The last gear of a floor robot's brush drive must also take the brush's 6 mm square peg, which the owner pulls out along the axis to clear hair. Heights count from the gearbox's outer face toward its inside: the peg reaches from outside up to 3.5 mm, a ball bearing of 12 mm bore lies from -1 to 3, a gear of 36 teeth, module 0.6 and shift -0.3 runs at 18 mm centres from 9 to 13, the cover begins at 13.6, and a bush in it takes a 3 mm steel pin, 12 mm long, up to 17.6. It runs at 1,160 rpm with 0.04 N m, 0.13 in a jam, and 100,000 are needed a year.

Gear, journal and socket are one acetal moulding, so no joint between them has to carry the torque. The 18 mm centres give 24 teeth, with a shift of +0.3. They are 4.6 mm wide and overlap the mating gear on both sides. A jam puts 0.13 / 0.0072 = 18 N on them.

Below the teeth a neck ends in a shoulder against the bearing. The journal is 12.04 mm for a press fit and is chamfered at its end. In it lies a 6.3 mm square socket, 6.2 mm deep, drafted and chamfered so that the brush slips in easily. About 1.5 mm of wall remains at the socket's corners.

The steel pin presses 7.8 mm deep into a 2.92 mm bore and leaves 4.2 mm outside for the bush. A ring-shaped pocket round that bore keeps the walls even, so the teeth stay round as the part cools.

The part in CadQuery (millimetres):

```python
"""Socket gear. Pressed into the ball bearing at its socket, and onto a steel pin at its other end."""

import math
import cadquery as cq

THIN = 2.0
PLAY, LEAD_IN = 0.2, 0.3  # running clearance between mouldings; chamfer of a seat


def polar(r, degrees):
    return (r * math.cos(math.radians(degrees)), r * math.sin(math.radians(degrees)))


SOCKET_GEAR = (0.6, 24, 0.3)
BACKLASH = 0.1
PRESS = 0.04
UPPER_Z = 9
CASE_H = 13.6
ROLLER_PEG = 6
ROLLER_PIN = 3
ROLLER_PIN_L = 12
ROLLER_BUSH_L = 4
BEARING_BORE = 12
BEARING_W = 4
BEARING_Z = -1


def teeth(plane, module, count, shift):
    """Outline of involute teeth of 20 degrees, with a tooth on the X axis."""
    pressure, pitch = math.radians(20), module * count / 2
    base, tip, root = pitch * math.cos(pressure), pitch + module * (1 + shift), pitch - module * (1.25 - shift)
    involute = lambda a: math.tan(a) - a
    thickness = module * (math.pi / 2 + 2 * shift * math.tan(pressure)) - BACKLASH / 2
    half = lambda r: math.degrees(thickness / 2 / pitch + involute(pressure) - involute(math.acos(min(base / r, 1))))
    start, step = max(base, root), 360 / count
    middle = (start + tip) / 2
    outline = plane.moveTo(*polar(start, -half(start)))
    for k in range(count):
        a = k * step
        outline = (
            outline.threePointArc(polar(middle, a - half(middle)), polar(tip, a - half(tip)))
            .lineTo(*polar(tip, a + half(tip)))
            .threePointArc(polar(middle, a + half(middle)), polar(start, a + half(start)))
        )
        if start > root:
            outline = outline.lineTo(*polar(root, a + half(root)))
            outline = outline.lineTo(*polar(root, a + step - half(root)))
        outline = outline.lineTo(*polar(start, a + step - half(start)))
    return outline.close()


def turned(points):
    """Solid of revolution about the Z axis, from (radius, height) points."""
    return cq.Workplane("XZ").polyline(points).close().revolve(360, (0, 0), (0, 1))


BEARING_END = BEARING_Z + BEARING_W
SOCKET_PIN_Z = CASE_H + ROLLER_BUSH_L - ROLLER_PIN_L

top = CASE_H - PLAY
gear_z = UPPER_Z - PLAY
slope = math.tan(math.radians(1))

gear = teeth(cq.Workplane("XY", origin=(0, 0, gear_z)), *SOCKET_GEAR).extrude(top - gear_z)

# Shoulder above the bearing, and the journal pressed into it
shoulder_r = (BEARING_BORE + 1.6) / 2
journal_r = (BEARING_BORE + PRESS) / 2
shaft = turned([
    (0, -THIN),
    (journal_r - LEAD_IN, -THIN),
    (journal_r, -THIN + LEAD_IN),
    (journal_r, BEARING_END),
    (shoulder_r - (gear_z - BEARING_END) * slope, BEARING_END),
    (shoulder_r, gear_z),
    (0, gear_z),
])

# Square socket for the roller's peg
socket = (
    cq.Workplane("XY", origin=(0, 0, -THIN))
    .rect(ROLLER_PEG + 0.3, ROLLER_PEG + 0.3)
    .extrude(SOCKET_PIN_Z - 1.4 + THIN, taper=0.5)
)
body = shaft.union(gear).cut(socket)
body = body.faces("<Z").edges("%LINE").chamfer(0.4)

# Ring-shaped recess around the pin's boss
recess_z = SOCKET_PIN_Z + 0.6
boss_r = (ROLLER_PIN + 3.4) / 2
draft = (top - recess_z) * slope
recess = turned([(boss_r, top), (5, top), (5 - draft, recess_z), (boss_r + draft, recess_z)])

# Round seat of the pin, with a lead-in
pin_r = ROLLER_PIN / 2 - PRESS
seat = turned([
    (0, top),
    (pin_r + LEAD_IN, top),
    (pin_r, top - LEAD_IN),
    (pin_r, SOCKET_PIN_Z),
    (0, SOCKET_PIN_Z),
])

result = body.cut(recess).cut(seat)
```
